Two metal contacts on top of a pool robot take the charging clip, 5 V and 1.5 A, and sense water in use. They also pass into a sealed pod. That makes 100,000 a year.

Heights are from the contact's seat in the panel; mm.
- Panel: a recess 6.75 across at the seat, a square hole of 4.45 for 3.2 below it, then a round bore of at least 4.15.
- Pod lid: from -17.9 to -22.6, hole 4.15. At its top is an O-ring seat 6.4 wide and 1.9 deep, for a ring of 4 bore by 1.5 cord.
- Below the lid: a ring tag 0.5 thick, a wave washer about 0.5 and an M3 nut of 2.4.

The panel's surface is about 0.9 above the seat, and the clip must reach the contact. Fitters reach only the nut, so the contact must not turn. Chlorinated or salt water, for years.

The contact sits in salt water, so it is 316 stainless. That conducts poorly, but a 4 mm shank this short has under 2 milliohms, which means nothing at 1.5 A. Nor does 316 stand a steady voltage in salt water: the positive contact would pit and dissolve. So the board must sense water with a small alternating signal, fed through a capacitor, and leave no steady voltage between the contacts while they are in the pool.

The head is 6.2 mm across and domed to 2.2 mm, so it stands about 1.3 mm above the panel for the clip. A square neck, 4.2 mm wide and 3 mm long, sits in the panel's square hole and stops the stud turning as the nut is tightened.

The 4 mm shank squeezes the O-ring's 1.5 mm cord into 1.2 mm. Below it the stud tapers to an M3 tip, so the thread passes the ring without cutting it. The stud is 27 mm long under the head. Tag, washer and nut end at -26, which leaves 1 mm of thread showing.

At 100,000 a year it is cold headed from wire with a rolled thread, then passivated. Turning would waste the metal round the shank.

The model, in OpenSCAD:

```openscad
// Contact stud.

$fn = 96;

STUD_D = 4;
STUD_L = 27;
STUD_HEAD = [6.2, 2.2];
// a square neck against turning; the M3 tip passes the O-ring freely
STUD_NECK = [4.2, 3];
STUD_TIP = 3;
STUD_THREAD = 4.2;
STUD_LEAD = [0.7, 2.1];
eps = 0.01;

r = STUD_D / 2;
tip = STUD_TIP / 2;
thread_end = STUD_THREAD - STUD_L;

// The points between a and b on a counterclockwise arc of that radius.
function radius_arc(a, b, radius, steps = 24) =
    let (
        d = b - a,
        c = (a + b) / 2 + sqrt(pow(radius / norm(d), 2) - 1 / 4) * [-d[1], d[0]],
        from = atan2(a[1] - c[1], a[0] - c[0]),
        to = atan2(b[1] - c[1], b[0] - c[0])
    )
    [for (i = [1 : steps - 1])
        let (t = from + (to - from) * i / steps)
        c + radius * [cos(t), sin(t)]];

module stud() {
    rim = [
        [0, STUD_HEAD[1]],
        [0, -STUD_L],
        [tip - 0.3, -STUD_L],
        [tip, 0.3 - STUD_L],
        [tip, thread_end + STUD_LEAD[0]],
        [r, thread_end + STUD_LEAD[1]],
        [r, 0],
        [STUD_HEAD[0] / 2, 0],
        [STUD_HEAD[0] / 2, 0.8]
    ];
    rotate_extrude()
        polygon(concat(rim, radius_arc(rim[len(rim) - 1], rim[0], 4.2)));

    translate([-STUD_NECK[0] / 2, -STUD_NECK[0] / 2, -STUD_NECK[1]])
        cube([STUD_NECK[0], STUD_NECK[0], STUD_NECK[1] + eps]);
}

stud();
```
